Needed 1,200 times a year, this lid closes and cools the motor controller on a drone's arm, in spray and air of up to 45 °C. The case's rim is 106 × 48 mm; from its inner end, M2.5 threads lie at 4 and 102 mm, 20.2 either side of the middle, and the controller's heat plate, 36 mm wide, lies from 53 to 72 mm and stands 1 mm above the rim, giving off 8 W. Supply leads bend over between 16 and 45 mm and need 10 mm of height above the rim, a rubber lead entry at the outer end stands 0.6 mm proud and must be squeezed, and rotor blades pass 30 mm above.

Eight watts must leave through the lid, so it is metal and bears on the heat plate, with only a film of heat-conducting paste between. I mill it from 6061: 1,200 a year would carry a die-casting tool only slowly, and the wrought alloy conducts better.

The base is 3 mm thick with a 1 mm recess below, so 2 mm of metal lies over the heat plate. The rim around the recess presses on the case and on the rubber entry. Metal on metal would let spray in, so the rim is bedded on the case in a thin bead of silicone, which peels for a repair. Rim and heat plate cannot both be sure to touch, and 0.1 mm of air over the plate's 19 × 36 mm would add 8 × 0.0001 / (0.028 × 0.000684), or 42 K. The paste fills that gap, and at 1 W/mK costs about 1 K. Seven fins, 1.8 mm thick at 5 mm pitch and 6 mm high, start at the heat plate and run to the outer end. The lid's outside is about 0.01 m². At 40 W/m²K under the rotor, 8 / (40 × 0.01) gives a rise of 20 K.

Over the leads the fins give way to a raised pad, hollowed to 11 mm above the rim. The top is 14 mm above the rim, well below the blades. The four screws lie outside the fins, where a key reaches them.

The part in build123d (millimetres):

```python
"""Controller lid. The controller's heat sink, with a raised pad at its inner end.
The origin is where the motor's axis crosses the arm tube's: the case's inner end lies at x = -174, and its rim at z = 41."""

from build123d import *

ESC_X = (-174, -68)
ESC_W = 48
ESC_TOP = 41
ESC_WALL = 2
LID_RECESS = 1
ESC_LID_SCREWS = [(x, y) for x in (ESC_X[0] + 4, ESC_X[1] - 4) for y in (20.2, -20.2)]
FINS, FIN_PITCH, FIN_T = 7, 5, 1.8
CLEAR = {2: 2.4, 2.5: 2.9, 3: 3.4, 4: 4.5, 5: 5.5, 6: 6.6, 8: 9}


def outline(points, radius=0, hollow_radius=None, radii=None):
    """The face of an anticlockwise polygon with its outer and its hollow corners rounded. radii: corners that have a radius of their own."""
    face = Face(Wire.make_polygon(points))
    for k, point in enumerate(points):
        here = Vector(point)
        convex = (here - Vector(points[k - 1])).cross(Vector(points[(k + 1) % len(points)]) - here).Z > 0
        size = radii[point] if radii and point in radii else radius if convex or hollow_radius is None else hollow_radius
        if size:
            face = face.fillet_2d(size, [face.vertices().sort_by_distance(here)[0]])
    return face


def holes(d, points):
    """Round holes in the sketch at hand."""
    return [Face(Wire.make_circle(d / 2)).moved(Pos(tuple(point)[0], tuple(point)[1])) for point in points]


(back, front), wide = ESC_X, (FINS - 1) * FIN_PITCH + FIN_T
with BuildPart() as lid:
    with BuildSketch(Plane.XY.offset(ESC_TOP)):
        with Locations(((back + front) / 2, 0)):
            RectangleRounded(front - back, ESC_W, 1)
        add(holes(CLEAR[2.5], ESC_LID_SCREWS), mode=Mode.SUBTRACT)
    extrude(amount=3)
    with BuildSketch(Plane.XZ):
        add(outline([(back, 44), (front, 44), (front, 46), (front - 4, 50), (back + 52, 50), (back + 46, 55), (back + 15, 55), (back + 10, 50), (back + 4, 50), (back, 46)], 0, 5.2))
    extrude(amount=wide / 2, both=True)
    with BuildSketch(Plane.XY.offset(44)):
        for start, end in ((back - 4, back + 9), (back + 53, front + 4)):
            with Locations(*[((start + end) / 2, (k - FINS / 2 + 1) * FIN_PITCH) for k in range(FINS - 1)]):
                SlotOverall(end - start, FIN_PITCH - FIN_T)
    extrude(amount=12, mode=Mode.SUBTRACT)
    with BuildSketch(Plane.XY.offset(ESC_TOP)):
        with Locations((back + 30.5, 0)):
            RectangleRounded(33, wide - 4, 5.2)
    extrude(amount=11, mode=Mode.SUBTRACT)  # room over the leads
    with BuildSketch(Plane.XY.offset(ESC_TOP)):
        with Locations(((back + front) / 2, 0)):
            RectangleRounded(front - back - 18, ESC_W - 2 * ESC_WALL, 5.2)
    extrude(amount=LID_RECESS, mode=Mode.SUBTRACT)

result = lid.part
```
